A screw actuator lifts the deck of an orchard vehicle. This part carries the actuator's foot between the chassis sides. The datum is the foot pin's axis, midway between the sides.

- Side plates: inner faces 368 mm apart, welded on.
- Two 6 mm lugs hold the pin, 26 mm apart inside. Their feet are 38 mm long fore and aft, and are welded to a face 22 mm below the axis.
- The actuator pushes with 10 kN, 12 kN at peak. The reaction points forward and down, 26° from level with the deck down and 44° with it fully raised.
- Room: 67 mm below the axis, 37 mm ahead of it and 25 mm behind, where the actuator's motor swings.
- It is powder coated after welding, and works in mud and wash water.
- One per vehicle, 60 a year.

The push is oblique and acts above the part, so it bends in two directions and twists. A closed square section suits all three; a channel would be weak in twist.

I take 40 x 40 x 4 tube of S355, sawn square to 368 mm. Its top is flat over 24 mm between rounded corners, so weld fills the gap under the ends of the 38 mm lug feet. Its underside stays 5 mm inside the room.

With simply supported ends, 12 kN through the two lugs gives 6,000 × 168 = 1.01 kN m. With its rounded corners the section has a second moment of 110,700 mm⁴. With the push at 26° the outermost fibre lies 24 mm from the middle, which gives 1,008,000 × 24 / 110,700 = 219 MPa. At 44° it rises to about 227 MPa, still below 355.

The ends are welded shut, so a 6 mm hole at the middle of the underside vents the tube and drains it.

The model, in CadQuery:

```python
"""Cross tube. Z runs along it from the middle of one end, and Y points up; the foot pin's axis lies at y = 42."""

import cadquery as cq

HALF, SIDE_T = 190, 6
INSIDE = HALF - SIDE_T
CROSS_SIDE = 40
CROSS_WALL = 4
VENT_D = 6


def box_section(w, h, wall, length):
    bore = (
        cq.Workplane("XY")
        .rect(w - 2 * wall, h - 2 * wall)
        .extrude(length)
        .edges("|Z")
        .fillet(wall)
    )
    return (
        cq.Workplane("XY")
        .rect(w, h)
        .extrude(length)
        .edges("|Z")
        .fillet(2 * wall)
        .cut(bore)
    )


vent = (
    cq.Workplane("XZ", origin=(0, -CROSS_SIDE / 2, INSIDE))
    .circle(VENT_D / 2)
    .extrude(-(CROSS_WALL + 1))
)
tube = box_section(CROSS_SIDE, CROSS_SIDE, CROSS_WALL, 2 * INSIDE).cut(vent)

result = tube
```
